- Closes the gap below the instrument box of a 12 kV cabinet, so that the busbar room is shut off from the front. It also holds the front edge of the insulating plate that forms this room's floor.
- Heights are from the top of two side rails on which it rests. They begin 357.5 to each side of the middle; the side sheets are at 398.5.
- Instrument box: its sheet-metal back is the plane from which depths count. The box's underside is 105 up, and its back is flat from 108.
- Insulating plate: 4 thick, about 4 kg, front edge 4 behind that plane. Its 4.8 tapping screws are 18 behind it, in the middle and 300 to each side.
- On the front: the door's earth stud, 270 right and 15 up, and a 25 mm square cable mount, 120 right and 18 up.
- Damp air, up to 40 °C.
- 600 a year.

The apron has to fill an upright gap and offer a level ledge. One bend does both, so it is an angle in 1.5 mm DC01, laser cut and folded.

- **Upright leg, 130 high.** It covers the 105 gap and laps the box's back by 25, of which 22 is flat enough for spot welds.
- **Ledge, 30 deep.** The plate rests on 26 of it. The three pilot holes, 3.8 wide, lie 14 inside the plate's edge and 12 from the ledge's own edge.
- **Length, 793.** Both ends lie on the side rails for 39 mm, where they are welded, and stay 2 mm clear of the side sheets.

Load hardly matters: half the plate's weight is 20 N. Steel suits the earth stud, because the welded joint to the frame then carries the door's earth connection. The apron is powder coated with the frame against the damp.

The model, in build123d:

```python
"""Partition apron."""

import math
from build123d import *

def polar(radius, angle):
    return Vector(radius * math.cos(math.radians(angle)), radius * math.sin(math.radians(angle)))


def bearing(way):
    return math.degrees(math.atan2(way.Y, way.X))


def grid(xs, ys, centre=(0, 0)):
    return [Vector(centre) + (x, y) for x in xs for y in ys]


def pair(apart):
    return -apart / 2, apart / 2


SKIN = 1.5
TAPPING_PILOT = 3.8
WIDTH = 800
HEIGHT = 2250
SIDE = WIDTH / 2 - SKIN
MID_RAIL = (1620, 1695)
PARTITION_Z = 1590
WALL_Y = 905
LEDGE = 30
BOX_Y = 92
PARTITION_SCREWS = grid((-300, 0, 300), (BOX_Y + 18, WALL_Y - 18))
PLANES = {"x": (Plane.YZ, 1), "y": (Plane.XZ, -1), "z": (Plane.XY, 1)}
ORIGIN = Vector(0, 0)


def circles(d, *centres):
    with BuildSketch() as sketch:
        with Locations(*centres or [ORIGIN]):
            Circle(d / 2)
    return sketch.sketch


def folded(corners, t, radii=None):
    """The section of a folded strip, from the corners of its middle line and their inside radii."""
    corners = [Vector(corner) for corner in corners]
    ways = [bearing(b - a) for a, b in zip(corners, corners[1:])]
    with BuildSketch() as sketch:
        with BuildLine():
            for side in (-t / 2, t / 2):
                here = corners[0] + polar(side, ways[0] + 90)
                for corner, before, after, inside in zip(corners[1:], ways, ways[1:], radii or [t] * len(ways)):
                    turn = (after - before + 180) % 360 - 180
                    radius = math.copysign(inside + t / 2, turn)
                    centre = corner + polar(radius / math.cos(math.radians(turn / 2)), before + turn / 2 + 90)
                    bend = ThreePointArc(*(centre + polar(side - radius, before + turn * share + 90) for share in (0, 0.5, 1)))
                    Line(here, bend @ 0)
                    here = bend @ 1
                Line(here, corners[-1] + polar(side, ways[-1] + 90))
            for end in (0, -1):
                Line(*(corners[end] + polar(side, ways[end] + 90) for side in pair(t)))
        make_face()
    return sketch.sketch


def pad(sketch, axis, start, end, mode=Mode.ADD):
    """Extrudes a sketch between two places on an axis."""
    plane, sign = PLANES[axis]
    extrude(plane.offset(sign * min(start, end)) * sketch, amount=abs(end - start), dir=plane.z_dir * sign, mode=mode)


def cut(sketch, axis="z", start=-HEIGHT, end=HEIGHT):
    pad(sketch, axis, start, end, Mode.SUBTRACT)


height = MID_RAIL[1] + 25 - PARTITION_Z

with BuildPart() as piece:
    pad(folded([(SKIN / 2, height), (SKIN / 2, SKIN / 2), (LEDGE, SKIN / 2)], SKIN), "x", *pair(2 * SIDE - 4))
    cut(circles(TAPPING_PILOT, *(place - (0, BOX_Y) for place in PARTITION_SCREWS[::2])))

result = piece.part
```
